A 1.05 kg model helicopter lands on two of these, one on each side; this one is for the right.

It hangs from a flat base whose underside is 45 mm above the ground. The base offers two holes for 2 mm thread-forming screws, 7 mm right of the centreline, 76 mm ahead of the main shaft and 40 mm behind it. The frame's side plate ends at the same height, with its outer face 18.2 mm from the centreline. The left-hand part comes up to the centreline from the other side.

For stability the ground line must lie at least 43 mm from the centreline and reach from 100 mm ahead of the shaft to 50 mm behind it. The machine slides forward on grass when it lands. A hard landing puts 60 N on the two sides together, and after a tip-over the owner replaces the part at home. Quantity: 2,000 a year.

Landing gear should bend before it breaks, so I use unfilled PA6. At 2,000 a year one moulding can join both legs and the runner, and the owner undoes only two screws.

The runner lies 48 mm from the centreline and touches the ground from 114 mm ahead of the shaft to 58 mm behind it. Its front rises 11 mm so that it slides over grass. It is 4.6 mm wide and 4.4 mm high, with a rounded nose.

Each leg starts as a flat tab 3.5 mm thick and 11.8 mm wide under the base, with a 2.2 mm screw hole. The tab reaches out to the side plate's face, so the plate's edge backs it on landing. From there the leg sweeps outward and forward.

Each leg takes 15 N at 30 mm from the plate's edge. On a section there of about 11.3 x 3.7 mm that gives roughly 20 MPa.

The model, in FreeCAD:

```python
"""Right skid."""

import FreeCAD as App
import Part
from FreeCAD import Vector
from math import copysign, cos, hypot, pi, radians, sin, sqrt, tan

DRAFT = 1
CLEAR_D = 2.2
HALF = 17
SHEET = 1.2
OUTSIDE = HALF + SHEET
BASE_Z = 48
BASE_T = 6
BASE_SCREWS = (-76, -3, 40)
SKID_X, SKID_SCREW_X, SKID_TAB_T, RUNNER_H = 48, 7, 3.5, 4.4
SKID_TOP = BASE_Z - BASE_T / 2
LEG_ROWS = [(17, -5.6, 5.6, 41.6, 44.9), (21, -5.8, 6, 39.6, 44.4), (25, -7.5, 5, 34, 41), (35, -14.5, -1.5, 16.6, 23.8), (42, -20, -6.6, 4.4, 11.4),
            (45.2, -24, -6.5, 0.9, 5.3), (48, -28, -4, 0.8, 3.6)]
RUNNER_ROWS = [(-155, 11.4), (-146, 6), (-136, 2.1), (-124, 0.2), (-114, 0), (-60, 0), (0, 0), (58, 0)]
Z = Vector(0, 0, 1)


def oblong(x0, x1, y0, y1, z0, z1, radius):
    """A plate with rounded upright corners."""
    box = Part.makeBox(x1 - x0, y1 - y0, z1 - z0, Vector(x0, y0, z0))
    upright = [e for e in box.Edges if e.BoundBox.ZLength > (z1 - z0) / 2]
    return box.makeFillet(radius, upright)


def spline(points, first_way, last_way):
    """A smooth cubic edge through points at parameters 0, 1, 2..., with the given derivatives at its ends."""
    first = points[0] + first_way * (1 / 3)
    last = points[-1] - last_way * (1 / 3)
    poles = [p * 12 for p in points[1:-1]]
    poles[0] = poles[0] - first * 3
    poles[-1] = poles[-1] - last * 3
    diagonal = [7.0] + [8.0] * (len(poles) - 2) + [7.0]
    for i in range(1, len(poles)):
        f = 2 / diagonal[i - 1]
        diagonal[i] -= 2 * f
        poles[i] = poles[i] - poles[i - 1] * f
    poles[-1] = poles[-1] * (1 / diagonal[-1])
    for i in range(len(poles) - 2, -1, -1):
        poles[i] = (poles[i] - poles[i + 1] * 2) * (1 / diagonal[i])
    curve = Part.BSplineCurve()
    curve.buildFromPolesMultsKnots(
        [points[0], first] + poles + [last, points[-1]],
        [4] + [1] * (len(points) - 2) + [4],
        [float(k) for k in range(len(points))],
        False,
        3,
    )
    return curve.toShape()


def section(x, y0, y1, z0, z1, n, mid, slope):
    """The outline across X at x; n is 2 for an ellipse and 6 for nearly square. Both halves lean in from mid by slope."""
    y, half, edges = (y0 + y1) / 2, (y1 - y0) / 2, []
    for high in (z1 - mid, z0 - mid):
        lean = min(slope * abs(high), 0.6 * half)
        turns = [k * pi / 400 for k in range(401)]
        rise = [abs(sin(t)) ** (2 / n) if 0 < k < 400 else 0 for k, t in enumerate(turns)]
        fine = [Vector(x, y + (half - lean * r) * copysign(abs(cos(t)) ** (2 / n), cos(t)), mid + high * r) for t, r in zip(turns, rise)]
        run = [0]
        for a, b in zip(fine, fine[1:]):
            run.append(run[-1] + (b - a).Length)
        between, i = [], 0
        for k in range(1, 12):
            s = run[-1] * k / 12
            while run[i + 1] <= s:
                i += 1
            between.append(fine[i] + (fine[i + 1] - fine[i]) * ((s - run[i]) / (run[i + 1] - run[i])))
        ways = [Vector(0, -lean, way * high).normalize() * (run[-1] / 12) for way in (1, -1)]
        edges.append(spline([fine[0]] + between + [fine[-1]], *ways))
    return Part.Wire(edges)


def closing(end, neighbour, depth):
    """Rows that close an end over depth, as a dome."""
    rows = []
    for f in (0.12, 0.2, 0.3, 0.4, 0.5, 0.6, 0.7, 0.8, 0.87, 0.93, 0.97, 0.99, 1):
        share = depth * (1 - sqrt(1 - f * f)) / (neighbour[0] - end[0])
        x, y0, y1, z0, z1, n, mid = (a + (b - a) * share for a, b in zip(end, neighbour))
        y = (y0 + y1) / 2
        rows.append((x, y + (y0 - y) * f, y + (y1 - y) * f, mid + (z0 - mid) * f, mid + (z1 - mid) * f, n, mid))
    return rows


def evened(rows, count):
    """Rows at even steps, on curves through the given ones that never overshoot."""
    steps = [hypot(b[0] - a[0], max(abs(v - u) for u, v in zip(a[1:5], b[1:5]))) for a, b in zip(rows, rows[1:])]
    rates = [[(v - u) / h for u, v in zip(a, b)] for a, b, h in zip(rows, rows[1:], steps)]
    slopes = [rates[0], *([2 * p * q / (p + q) if p * q > 0 else 0 for p, q in zip(a, b)] for a, b in zip(rates, rates[1:])), rates[-1]]
    out = []
    for i in range(count):
        s, k = i * sum(steps) / (count - 1), 0
        while k < len(steps) - 1 and s > steps[k]:
            s, k = s - steps[k], k + 1
        t, h = s / steps[k], steps[k]
        out.append([(1 + 2 * t) * (1 - t) ** 2 * a + t * (1 - t) ** 2 * h * p + t * t * (3 - 2 * t) * b + t * t * (t - 1) * h * q
                    for a, b, p, q in zip(rows[k], rows[k + 1], slopes[k], slopes[k + 1])])
    return out


def laid(rows, start=None, count=20):
    """All rows (x, y0, y1, z0, z1, n, mid) of a body, with its start closed over that depth."""
    rows = [(*r, (r[3] + r[4]) / 2) for r in rows]
    if start:
        rows = closing(rows[0], rows[1], start) + rows[1:]
    return evened(rows, count)


def flowing(rows, start=None, count=20):
    """A smooth, drafted solid along X through rows (x, y0, y1, z0, z1, n)."""
    rows = laid(rows, start, count)
    near = [(rows[max(k - 1, 0)], rows[min(k + 1, len(rows) - 1)]) for k in range(len(rows))]
    steep = [min(hypot(1, max(abs(b[1] - a[1]), abs(b[2] - a[2])) / (b[0] - a[0])), 4) for a, b in near]
    wires = [section(*r, tan(radians(1.5 * DRAFT)) * s) for r, s in zip(rows, steep)]
    return Part.makeLoft(wires, True, False, False, 8)


def leg_rows(y):
    return [(x, y + y0, y + y1, z0, z1, 3.5) for x, y0, y1, z0, z1 in LEG_ROWS]


def runner_rows():
    return [(y, -SKID_X - 2.3, -SKID_X + 2.3, z, z + RUNNER_H, 3) for y, z in RUNNER_ROWS]


RUNNER_ENDS = dict(start=3, count=60)


def make_left_skid():
    # The runner is drawn along X and turned to lie along Y
    skid = flowing(runner_rows(), **RUNNER_ENDS).rotated(Vector(0, 0, 0), Z, 90)
    for y in BASE_SCREWS[::2]:
        skid = skid.fuse(flowing(leg_rows(y)))
        skid = skid.fuse(oblong(0.5, OUTSIDE, y - 5.9, y + 5.9, SKID_TOP - SKID_TAB_T, SKID_TOP, 1))
        skid = skid.cut(Part.makeCylinder(CLEAR_D / 2, SKID_TAB_T, Vector(SKID_SCREW_X, y, SKID_TOP - SKID_TAB_T), Z))
    return skid


result = make_left_skid().mirror(Vector(0, 0, 0), Vector(1, 0, 0))
Part.show(result)
```
